This is the moving trailing edge that steers a flying wing in pitch and roll, on the left side. Datum: x from the centre plane, y from the nose, in mm.

- Hinge line: (511.5, 620) to (870.5, 688), about 1.5 below the upper surface. The wing's opening ends at x 511.6 and 870.4.
- It continues the wing's section: about 12 thick at the inner end of the hinge and 9 at the outer. The trailing edge runs from y 683 to 734.
- Travel: 20° each way.
- A cloth hinge, 0.5 thick and about 355 long, is bonded into the front edge and reaches 7.5 behind the hinge line.
- A control horn, 2 thick, is bonded in at x 651.5, from y 656 to 672 and down to 3 below the chord plane.
- Air load: 0.145 N m about the hinge at 120 km/h. The rod can pull with 92 N if the servo stalls at full travel.
- It should be light, being behind the hinge. 150 a year.

The section tapers, needs two slots and should be hollow. Sintered nylon gives all that in one piece, which is then painted.

Two rooms run along the span with walls of about 0.85 mm. They stop 4 mm each side of the horn's middle, so the horn sits in a solid rib 8 mm wide that spreads the rod's pull. Both rooms are open at the outer ends, so loose powder comes out. The front stays solid to 9 mm behind the hinge line, round the hinge slot, and the last 15 mm stays solid because the section is too thin to hollow.

The hinge slot is 0.7 mm high for the 0.5 mm cloth and its adhesive. Under the hinge the nose is bevelled at about 25°, so the part can swing 20° down without touching the wing. The ends stand 1.1 mm clear of the opening.

CAD program (CadQuery, mm):

```python
"""Left elevon."""

import math
import cadquery as cq

UP, DOWN = 1, -1
TIP_X = 1025
REFLEX, REFLEX_X = 0.5, (160, 280)  # the section's tail is swept up, from nothing to all between these stations
SEAM_Y, TAIL_Y = 145, 812
EDGE = 0.6  # half the trailing edge
RIB_DEPTH = 1.1
WING = (  # x, leading edge, trailing edge, height above and below the chord
    (0, 120, 745, 34, 24), (60, 190, 716, 33, 23), (90, 232, 704, 31, 21), (130, 280, 695, 28, 18), (180, 318, 688, 25, 15.5),
    (245, 353, 684, 23, 14), (300, 359, 682, 22, 13.5), (360, 349, 678, 22, 13.5), (430, 343, 675, 22, 13.5), (510, 367, 683, 21, 13),
    (690, 439, 708, 17.5, 11), (870, 521, 734, 14, 9), (940, 560, 743, 12, 7.8), (985, 604, 748, 9.2, 6.2), (1010, 652, 750, 6.2, 4.5),
    (1019, 684, 751, 4, 3.1), (TIP_X, 722, 751, 1.6, 1.5))
POD = (  # y, half width, height above and below the chord
    (40, 62, 36, 52), (106, 72, 45, 58), (SEAM_Y, 77, 51, 61), (240, 85, 60, 64), (322, 86, 63, 63), (415, 83, 64, 59), (508, 77, 61, 53),
    (590, 69, 57, 46), (672, 59, 51, 39), (740, 48, 45, 33), (TAIL_Y, 33, 36, 26), (890, 20, 27, 19))
SHOULDER = {UP: 2.5, DOWN: 3.2}  # fullness of the pod's section
BLEND = 1100  # fillet between pod and wing, in mm2 of squared height
PLY = 3
STUB_RIB_X = 150
RIB_X = (350, 450, 510, 598, 700, 785, 872, 950)
HINGE = ((RIB_X[2] + PLY / 2, 620), (RIB_X[6] - PLY / 2, 688))
ELEVON_THROW, ELEVON_GAP, ELEVON_WALL = 21, 1.2, 0.8
TAPE_T = 0.5
TAPE_AFT = 7.5
TAPE_SLOPE = 5
ROD_X = 655
HORN_T = 2
HORN_TANG = (656, 672)
HORN_FOOT = -3
BALL_W = 5
HORN_X = ROD_X - BALL_W / 2 - HORN_T / 2


def slopes(rows):
    """Slopes at the rows of the natural cubic spline through each column."""
    steps = [b[0] - a[0] for a, b in zip(rows, rows[1:])]
    left, right = [0, *(1 / h for h in steps)], [*(1 / h for h in steps), 0]
    columns = []
    for values in list(zip(*rows))[1:]:
        rise = [0, *(3 * (b - a) / h ** 2 for a, b, h in zip(values, values[1:], steps)), 0]
        found = [0.0] * (len(rows) + 1)
        for _ in range(40):
            for k in range(len(rows)):
                found[k] = (rise[k] + rise[k + 1] - left[k] * found[k - 1] - right[k] * found[k + 1]) / (2 * (left[k] + right[k]))
        columns.append(found)
    return list(zip(*columns))


def row(rows, s):
    """The table's values at s."""
    k = min(max(sum(r[0] < s for r in rows) - 1, 0), len(rows) - 2)
    h = rows[k + 1][0] - rows[k][0]
    t = (s - rows[k][0]) / h
    return [(1 + 2 * t) * (1 - t) ** 2 * a + t * (1 - t) ** 2 * h * p + t * t * (3 - 2 * t) * b + t * t * (t - 1) * h * q
            for a, b, p, q in zip(rows[k][1:], rows[k + 1][1:], *slopes(rows)[k:k + 2])]


def square(x, y, side):
    """The squared height of the skin, negative outside the plan: a reflexed aerofoil that is filleted into the pod."""
    x = abs(x)
    nose, tail, above, below = row(WING, x)
    u = (y - nose) / (tail - nose)
    v = min(max(u, 0), 1)
    crest = 3.09 * above * (1 - 0.55 * v)
    ramp = min(max((x - REFLEX_X[0]) / (REFLEX_X[1] - REFLEX_X[0]), 0), 1)
    reflex = 1 - side * REFLEX * ramp ** 2 * (3 - 2 * ramp) * v ** 2
    wing = u * ((crest * reflex * (1 - v)) ** 2 + EDGE ** 2) if u < 1 else EDGE ** 2 - 1.5 * (y - tail) ** 2 - 0.3 * (y - tail)
    wing_ratio = (2.6 * below / crest) ** 2
    if x > STUB_RIB_X:
        return wing if side == UP else wing * wing_ratio
    half, top, bottom = row(POD, y)
    q = x / half + 1e-7
    pod = top ** 2 * (1 - q ** SHOULDER[UP] - max((SEAM_Y - 10 - y) / 70, (y - TAIL_Y + 6) / 50, 0) ** 3)
    pod_ratio = (bottom / top) ** 2 * (1 - q ** SHOULDER[DOWN]) / (1 - q ** SHOULDER[UP])
    reach = BLEND + max(wing, 0)
    near = max(1 - abs(pod - wing) / reach, 0)
    share = 1 - near ** 2 / 2 if pod > wing else near ** 2 / 2
    upper = max(pod, wing) + reach / 6 * near ** 3
    return upper if side == UP else upper * (share * pod_ratio + (1 - share) * wing_ratio)


def height(x, y, side=UP):
    return math.sqrt(max(square(x, y, side), 0))


def lean(x, y, side):
    """The skin's outward normal, not scaled."""
    d = 0.01
    return cq.Vector((square(x - d, y, side) - square(x + d, y, side)) / (2 * d), (square(x, y - d, side) - square(x, y + d, side)) / (2 * d), 2 * height(x, y, side))


def under(x, y, side, depth):
    """The height of the face that lies depth under the skin, or over it if depth is negative."""
    n = lean(x, y, side)
    run = depth / (math.hypot(n.x, n.y) or 1)
    turns = [k * math.pi / 24 for k in range(12)]
    return (min if depth > 0 else max)(height(x + n.x * run * math.sin(a), y + n.y * run * math.sin(a), side) - depth * math.cos(a) for a in turns)


def steps(a, b, count):
    return [a + (b - a) * k / count for k in range(count + 1)]


def block(x0, x1, y0, y1, z0, z1):
    return cq.Workplane("XY").box(x1 - x0, y1 - y0, z1 - z0, centered=False).translate((x0, y0, z0))


def along(line, x):
    (x0, y0), (x1, y1) = line
    return y0 + (y1 - y0) * (x - x0) / (x1 - x0)


HINGE_ENDS = [cq.Vector(x, y, round(under(x, y, UP, RIB_DEPTH + 0.1) - TAPE_T / 2, 2)) for x, y in HINGE]
HINGE_AXIS = (HINGE_ENDS[1] - HINGE_ENDS[0]).normalized()
HINGE_L = (HINGE_ENDS[1] - HINGE_ENDS[0]).Length
TAPE_PLACE = (cq.Location(cq.Plane(HINGE_ENDS[0], HINGE_AXIS, HINGE_AXIS.cross(cq.Vector(0, 0, 1).cross(HINGE_AXIS))))
              * cq.Location((0, 0, 0), (1, 0, 0), -TAPE_SLOPE))


def hinge_z(x):
    return along([(p.x, p.z) for p in HINGE_ENDS], x)


def elevon_section(x, wall):
    """The elevon at x, or the room inside it. Its nose is bevelled under the hinge."""
    hinge, tail = along(HINGE, x), row(WING, x)[1]
    bevel = (hinge_z(x) + height(x, hinge, DOWN)) * math.tan(math.radians(ELEVON_THROW + 2))
    upper = [(y, height(x, y, UP) - wall) for y in steps(hinge + (TAPE_AFT + 1.5 if wall else 0.6), tail - (15 if wall else 0.05), 4)]
    lower = [(y, wall - height(x, y, DOWN)) for y in steps(hinge + (TAPE_AFT + 1.5 if wall else 0.6 + bevel), tail - (15 if wall else 0.05), 4)]
    section = (
        cq.Workplane("YZ", origin=(x, 0, 0))
        .spline(upper, parameters=list(range(5)))
        .lineTo(*lower[-1])
        .spline(lower[::-1], parameters=list(range(5)))
    )
    if not wall:
        section = section.lineTo(upper[0][0], hinge_z(x) - 0.6)
    return section.close().val()


def loft(sections):
    return cq.Workplane(obj=cq.Solid.makeLoft(sections))


def make_left_elevon():
    x0, x1 = HINGE[0][0] + ELEVON_GAP, HINGE[1][0] - ELEVON_GAP
    part = loft([elevon_section(x, 0) for x in steps(x0, x1, 6)])
    for a, b in ((x0 - 1, HORN_X - 4), (HORN_X + 4, x1 + 1)):  # rooms, open at the ends
        part = part.cut(loft([elevon_section(x, ELEVON_WALL + 0.05) for x in steps(a, b, 4)]))
    tape = (
        cq.Workplane(cq.Plane(TAPE_PLACE))
        .center(HINGE_L / 2, 0)
        .box(HINGE_L - 9, 2 * TAPE_AFT + 0.4, TAPE_T + 0.2)
    )
    horn = block(HORN_X - HORN_T / 2 - 0.1, HORN_X + HORN_T / 2 + 0.1, HORN_TANG[0] - 0.1, HORN_TANG[1] + 0.1, HORN_FOOT, 20)
    return part.cut(tape).cut(horn)


result = make_left_elevon()
```
